Please design the face of a small motor starter's drawer. x is from the bay's middle, z from the underside of the bay's shelf; the bay is 200 high and ±147.5 wide. The face stands 25 before the frame, and on the column's outer side a post, 132.5 to 152.5 from the bay's middle, stops the drawer at the frame's front.

Fixed places:

- tray flanges behind the face, screws at (-107.5, 27), (-107.5, 174), (131, 59), (131, 174)
- breaker spigot, 16.4 across at its root and 16 where it passes the face, at (-2, 80); its 64 x 62 base has a screw at (21, 102) and a peg at (-25, 58)
- latch arm, 10 x 3, at (-83, 71.5), moving 8 right; its 54 x 88 housing, middle (-82, 76), has a screw at (-82, 86) and a peg at (-82, 46)

Find room for three lamps, a selector and two buttons (22 mm barrels, heads up to 29), a keypad (118 x 68, cut-out 92 x 45) and two handles with screws 72 apart. Push: about 150 N, still to be tested. It must be earthed. 2,000 a year.

Nearly everything on this face needs a hole, so I laser-cut 1.5 mm steel and fold it into a pan, 285 x 196 and 25 deep. The bay's height leaves 2 above and below. The folded edge lands on the post and stops the drawer, and the corners are closed to a seam of 0.2.

Breaker and latch fill the left half, so the controls go right. The keypad sits on top at (65, 148.5). Under it are two rows of three 22.3 holes, 30 apart, which leaves about 1 between the heads, with 34 between rows. One handle stands upright at the left edge and one lies under the buttons, so both hands share the push.

The latch arm's slot is 22 x 6: its 10 width, 8 of travel and 2 at each end. Screws and pegs get 4.5 holes, the spigot 16.5.

The paint leaves bare lands where the face meets the tray's flanges, and these earth it.

CAD program (build123d, mm):

```python
"""Half starter front. It is earthed through bare lands that lie on the tray's flanges, and through the toothed washers of its screws."""

import math
from collections import namedtuple
from build123d import *

SHEET = 1.5
FRONT_W, HALF_W, FRONT_D, FRONT_GAP = 580, 285, 25, 2
SKIN_Y = SHEET - FRONT_D  # inner face of the fronts
PILOT, CLEAR = 3.3, 4.5  # for forming screws 4.2
DEVICE_HOLE = 22.3
BUS_X = (-192.5, 102.5)
PE_X = -85
HALF_PE = (29, 165)
JAW_Z = 45
OUTLET_X, HIGH_OUTLET_Z = 120, 214
HALF_KEY_Z, TALL_KEY_Z = 163, 105
LATCH_TRAVEL = 8
TALL_PLATE_H = 262
FULL_GRIP = 96
HALF_GRIP = 72
STRIP_AT = (-106, 23)
STRIP_SCREWS = ((-114, 0), (114, 0))
LATCH_BOX_AT = (-82, 76)
LATCH_BOX_SCREW = (0, 10)
LATCH_BOX_PEG = (0, -30)
ROTARY_SCREW = (23, 22)
ROTARY_PEG = (-23, -22)
KEYPAD_AT = (65, 148.5)
KEYPAD_CUT = (92, 45)
METER_CUT = {96: 92, 80: 76}  # IEC 61554 cut-out for the 96 bezel
OPERATOR = 123
FRAME_SCREWS = [(x, z) for x in (-64, 64) for z in (-80, 80)]
Case = namedtuple("Case", "length width depth pole holes screw")
CASE_400 = Case(255, 140, 110, 45, 180, 10)
Tray = namedtuple("Tray", "name height left right screws inlet earth plug leaf loom")
HALF_TRAY = Tray("Half", 200, -115.5, 124.5, ((-107.5, 27), (-107.5, 174), (131, 59), (131, 174)), (-45, JAW_Z, 0), HALF_PE, (44, 100), 0, 130)
LOW_TRAY = Tray("Low", 150, -263, 263, [(x, z) for x in (-251, 251) for z in (22, 128)], (BUS_X[0], JAW_Z, 0), (PE_X, JAW_Z), (225, 72), -70, 70)
TALL_TRAY = LOW_TRAY._replace(name="Tall", height=300, screws=[(x, z) for x in (-251, 251) for z in (17, 148, 248)])


def cluster(x, z, across):
    """Three lamps over a selector and two buttons."""
    rows = (("Amber lamp", "Green lamp", "Red lamp"), ("Selector", "Start button", "Stop button"))
    return [(name, x + (k - 1) * across, z - 34 * row) for row in (0, 1) for k, name in enumerate(rows[row])]


def handle_pair(z):
    return ((-276, z, 90), (276, z, 90))


Drawer = namedtuple("Drawer", "name tray axis slider handles pilots meter case plate link loom outlet key")
HALF_STARTER = Drawer("Half starter", HALF_TRAY, (-2, 80), (-83, 71.5), ((-129, 73, 90), (91, 24, 0)), cluster(79, 91, 30), None, None, (20, 230, 200, 105), None, 74,
                      (88, 100, 90), (-45, HALF_KEY_Z))
TALL_FEEDER = Drawer("Tall feeder", TALL_TRAY, (-80, 169), (-191, 23), handle_pair(134), cluster(184, 100, 31) + [("Selector", -247, 60)], None, CASE_400, (-80, 185, 240, TALL_PLATE_H), 22, 83,
                     (OUTLET_X, HIGH_OUTLET_Z, 0), (-35, TALL_KEY_Z))
CUT = Mode.SUBTRACT


def at_x(x):
    """Sketch plane with the coordinates y, z; it faces +x."""
    return Plane.YZ.offset(x)


def at_y(y):
    """Sketch plane with the coordinates x, z; it faces -y."""
    return Plane.XZ.offset(-y)


def at_z(z):
    return Plane.XY.offset(z)


def spaced(number, pitch, middle=0):
    return [middle + (k - (number - 1) / 2) * pitch for k in range(number)]


def grid(us, vs):
    return [(u, v) for u in us for v in vs]


def around(at, points, angle=0):
    c, s = math.cos(math.radians(angle)), math.sin(math.radians(angle))
    return [(at[0] + c * u - s * v, at[1] + s * u + c * v) for u, v in points]


def outline(points, radii=()):
    """A polygon; radii lists (corner, radius)."""
    with BuildSketch() as sketch:
        Polygon(*points, align=None)
        for corner, radius in radii:
            fillet(sketch.vertices().sort_by_distance((*corner, 0))[0], radius)
    return sketch.sketch


def strip(line, t, r=None):
    """Section of sheet t thick along a centre line, bent to the inner radius r (one thickness if left out)."""
    r, line = r or t, [Vector(p) for p in line]
    ways = [(b - a).normalized() for a, b in zip(line, line[1:])]
    left, right, radii = [], [], []
    for point, a, b in zip(line, ways[:1] + ways, ways + ways[-1:]):
        mitre = Vector(-a.Y - b.Y, a.X + b.X) * (t / 2 / (1 + a.dot(b)))
        left.append(tuple(point + mitre)[:2])
        right.append(tuple(point - mitre)[:2])
        if abs(turn := a.cross(b).Z) > 1e-6:
            radii += [(left[-1], r + t * (turn < 0)), (right[-1], r + t * (turn > 0))]
    return outline(right + left[::-1], radii)


def rounds(points, d):
    with BuildSketch() as sketch:
        with Locations(*points):
            Circle(d / 2)
    return sketch.sketch


def oblongs(points, w, h, r=0, angle=0):
    with BuildSketch() as sketch:
        with Locations(*points):
            if r:
                RectangleRounded(w, h, r, rotation=angle)
            else:
                Rectangle(w, h, rotation=angle)
    return sketch.sketch


def oblong(w, h, r=0, at=(0, 0), angle=0):
    return oblongs([at], w, h, r, angle)


def disc(d, at=(0, 0)):
    return rounds([at], d)


def prism(sketch, plane, start, end, mode=Mode.ADD, draft=0):
    """Extrudes a sketch from one coordinate to another along x, y or z; with draft it narrows on the way."""
    way = plane(end).origin - plane(start).origin
    faces = [plane(start) * face for face in sketch.faces()]
    faces = [face if face.normal_at().dot(way) > 0 else -face for face in faces]
    extrude(faces, amount=way.length, taper=draft, mode=mode)


def channel(a, b, face, edge, t):
    """Centre line of a channel from a to b outside; its web's outer face and its flanges' edge lie on the second axis."""
    web = face + math.copysign(t / 2, edge - face)
    return [(a + t / 2, edge), (a + t / 2, web), (b - t / 2, web), (b - t / 2, edge)]


def swapped(points):
    return [(v, u) for u, v in points]


def pan(x0, x1, z0, z1, face, edge, t, closed=False, r=None):
    """An upright sheet with its outer face at y = face and four flanges to y = edge; closed corners leave a seam of 0.2."""
    bend = (r or t) + t
    prism(strip(channel(x0, x1, face, edge, t), t, r), at_z, z0 + bend, z1 - bend)
    prism(strip(swapped(channel(z0, z1, face, edge, t)), t, r), at_x, x0 + bend, x1 - bend)
    if closed:
        root, x, z = face + math.copysign(bend + t, edge - face), (x0 + x1) / 2, (z0 + z1) / 2
        prism(oblongs([(x0 + t / 2, z), (x1 - t / 2, z)], t, z1 - z0), at_y, root, edge)
        prism(oblongs([(x, z0 + t / 2), (x, z1 - t / 2)], x1 - x0 - 2 * t - 0.4, t), at_y, root, edge)


def latch_housing_screws(kind):
    return around(LATCH_BOX_AT, [LATCH_BOX_SCREW]) if kind.tray is HALF_TRAY else around(STRIP_AT, STRIP_SCREWS)


def handle_screws(kind):
    pitch = HALF_GRIP if kind.tray is HALF_TRAY else FULL_GRIP
    return [p for x, z, angle in kind.handles for p in around((x, z), grid(spaced(2, pitch), [0]), angle)]


kind = HALF_STARTER

half = (HALF_W if kind.tray is HALF_TRAY else FRONT_W) / 2
cuts = [rounds([*kind.tray.screws, *handle_screws(kind), *latch_housing_screws(kind)], CLEAR),
        rounds([(x, z) for _, x, z in kind.pilots], DEVICE_HOLE),  # IEC 60947-5-1, 22 mm holes
        oblong(LATCH_TRAVEL + 14, 6, 1, (kind.slider[0] + LATCH_TRAVEL / 2, kind.slider[1]))]
if kind is TALL_FEEDER:
    cuts += [oblong(OPERATOR + 9, OPERATOR + 9, 2, kind.axis), rounds(around(kind.axis, FRAME_SCREWS), PILOT)]
else:
    cuts += [disc(16.5, kind.axis), rounds(around(kind.axis, [ROTARY_SCREW, ROTARY_PEG]), CLEAR)]
if kind.tray is HALF_TRAY:
    cuts.append(rounds(around(LATCH_BOX_AT, [LATCH_BOX_PEG]), CLEAR))
if kind.meter:
    cuts.append(oblong(METER_CUT[kind.meter[0]], METER_CUT[kind.meter[0]], at=kind.meter[1:]))
if kind is HALF_STARTER:
    cuts.append(oblong(*KEYPAD_CUT, at=KEYPAD_AT))
with BuildPart() as front:
    pan(-half, half, FRONT_GAP, kind.tray.height - FRONT_GAP, -FRONT_D, 0, SHEET, closed=True)
    for sketch in cuts:
        prism(sketch, at_y, -FRONT_D, SKIN_Y, CUT)

result = front.part
```
